- Function: form the neck on top of a music stand's post, onto which the desk's socket drops.
- Datum: the top end of the post's inner tube, 25 mm outside and 22.6 mm inside. A 5 mm hole in one side of the tube, 20 mm below the datum, takes a 4.8 mm blind rivet.
- The socket has a 21 mm bore and reaches down to 10 mm above the datum. A 25 mm cross tube in its top must come to rest 54 mm above the datum.
- An M6 knob in the socket presses radially 25 mm above the datum, with about 830 N. Tightened, it must stop the desk from turning and lifting. Backed off one turn (1 mm), it must free the desk.
- Load: 145 N down, and 3 N m of bending with the desk laid flat.
- It is handled daily and gets knocks in transport.
- One per stand, 50,000 a year.

The neck has to be narrower than the tube and strong where the knob presses. I die cast it in aluminium A380 and powder coat it.

The neck is 20.3 mm across, an easy fit in the 21 mm socket, and 54 mm tall, so the cross tube rests on its end. A shoulder sits on the tube's rim and takes the weight. Below it, a 40 mm shank of 22.2 mm fills the tube's bore and takes the bending. One blind rivet through a hole in its side stops it from turning or pulling out.

The knob's tip enters a groove 7 mm wide and 0.7 mm deep. Its sloping flank stops the lift, and one turn of the screw clears it.

Two bores cored from the ends keep the walls between 2.6 and 3.7 mm, except at the shoulder. They leave a 5 mm web right behind the groove, to back the 830 N. The mould parts along the axis, which frees the groove.

The part in FreeCAD (millimetres):

```python
"""Spigot."""

import FreeCAD as App
import Part
from FreeCAD import Vector
from math import copysign, radians, tan

POST_WALL = 1.2
INNER_D, INNER_TOP = 25, 849
NECK_D, NECK_CONE = 20.3, 4.5
GROOVE_W, GROOVE_DEPTH = 7, 0.7  # the lock knob's tip lies in the neck's groove
SPIGOT_SHANK, SPIGOT_WALL, SPIGOT_WEB, SPIGOT_RIVET_Z, CORE_DRAFT = 40, 2.6, 5, -20, 1.5
BORE_PLAY = 0.4  # of whatever slips into a tube; these have a scarfed seam and a bore within 0.2
AXIS_Z = 915.5
CROSS_D = 25
LOCK_Z = 874
BLIND_HOLE = 5
INNER_BORE = INNER_D - 2 * POST_WALL
SHANK_D = INNER_BORE - BORE_PLAY
NECK_L = AXIS_Z - CROSS_D / 2 - INNER_TOP


def spigot_core(outside, mouth):
    """A bore, from one end of the spigot to the web that backs the groove."""
    web, radius = LOCK_Z - INNER_TOP, outside / 2 - SPIGOT_WALL
    floor = web + copysign(SPIGOT_WEB / 2, mouth - web)
    return [(0, floor), (radius - abs(mouth - floor) * tan(radians(CORE_DRAFT)), floor), (radius, mouth)]


def circles_at(shape, heights):
    """The circular edges whose centres lie at the given heights."""
    return [e for e in shape.Edges
            if isinstance(e.Curve, Part.Circle) and any(abs(e.Curve.Center.z - z) < 0.01 for z in heights)]


def spigot_casting():
    neck, shank, web = NECK_D / 2, SHANK_D / 2, LOCK_Z - INNER_TOP
    low, high = web - GROOVE_W / 2, web + GROOVE_W / 2
    groove = [(neck, low - GROOVE_DEPTH), (neck - GROOVE_DEPTH, low), (neck - GROOVE_DEPTH, high), (neck, high + GROOVE_DEPTH)]
    profile = [*spigot_core(SHANK_D, -SPIGOT_SHANK), (shank, -SPIGOT_SHANK), (shank, 0), (INNER_D / 2, 0), (INNER_D / 2, 1), (neck, NECK_CONE),
               *groove, (neck, NECK_L), *reversed(spigot_core(NECK_D, NECK_L))]
    inner_corners = (web - SPIGOT_WEB / 2, web + SPIGOT_WEB / 2, NECK_CONE)
    points = [Vector(x, 0, z) for x, z in profile]
    face = Part.Face(Part.makePolygon(points + points[:1]))
    body = face.revolve(Vector(0, 0, 0), Vector(0, 0, 1), 360)
    # the floors of both bores and the foot of the neck
    body = body.makeFillet(1.5, circles_at(body, inner_corners))
    # the outer rims of both ends
    rims = [e for e in circles_at(body, (-SPIGOT_SHANK, NECK_L)) if e.Curve.Radius > neck - 0.01]
    return body.makeFillet(1, rims)


rivet_hole = Part.makeCylinder(BLIND_HOLE / 2, INNER_D, Vector(0, 0, SPIGOT_RIVET_Z), Vector(0, 1, 0))

result = spigot_casting().cut(rivet_hole)
Part.show(result)
```
